Design the foot of a small stand that holds a butane cartridge upright under a valve. It stands loose on the flat painted roof of a box, 340 × 260 mm.

Take the cartridge's axis as datum. The cartridge is 68 mm across its bottom rim. The valve straight above has a cone that finds the cartridge's stem from 1 mm aside, so the foot must hold the cartridge closer than that. The tallest cartridge can be lifted only 2.5 mm before it is slid out sideways. A 16 mm tubular post stands 62 mm from the axis and is welded to the foot; it carries everything above.

Turning the valve's knob twists the stand about the line from cartridge to post with up to 0.2 N·m, and the stand shouldn't tip. For a harder turn the user steadies it by hand. People handle it daily. Quantity: 180 a year.

Weight low down keeps a loose stand on its feet, so the base is 10 mm plate in 304 stainless steel, about 1.0 kg. Its narrowest edge is 45 mm from the centre line, so its own weight resists 9.6 N × 45 mm = 0.43 N·m, twice the knob's twist.

The outline follows what stands on it: a 114 mm disc under the cartridge, and a tail 90 mm wide that runs to 83 mm and surrounds the post. The corners are well rounded.

A recess 68.4 mm across holds the cartridge's rim within 0.2 mm a side. It is 1.5 mm deep, so the cartridge comes free within its 2.5 mm of lift. The post's hole is 16.3 mm, an easy fit for welding. There is also a 10 mm hole opposite the post.

The plate is laser-cut. The recess and the 1.5 mm rounding of the top edge are milled, and polishing follows welding.

The part in CadQuery (millimetres):

```python
"""Stand base."""

import cadquery as cq

STAND_R, STAND_T, TAIL_X, TAIL_W, STAND_HOLE_X = 57, 10, 83, 90, -45
STAND_ROUND, RECESS_D, RECESS_H = 1.5, 68.4, 1.5  # the recess holds the cartridge's foot
POST_X = 62
POST_HOLE = 16.3

tail = cq.Workplane("XY").box(TAIL_X, TAIL_W, STAND_T, centered=(False, True, False))

base = (
    cq.Workplane("XY")
    .circle(STAND_R)
    .extrude(STAND_T)
    .union(tail)
    .edges("|Z and >X")
    .fillet(14)
    .edges("|Z")
    .edges("<X")
    .fillet(40)
    .faces(">Z")
    .edges()
    .fillet(STAND_ROUND)
)

result = (
    base.faces(">Z")
    .workplane(origin=(0, 0, STAND_T))
    .hole(RECESS_D, RECESS_H)
    .moveTo(POST_X, 0)
    .hole(POST_HOLE)
    .moveTo(STAND_HOLE_X, 0)
    .hole(10)
)
```
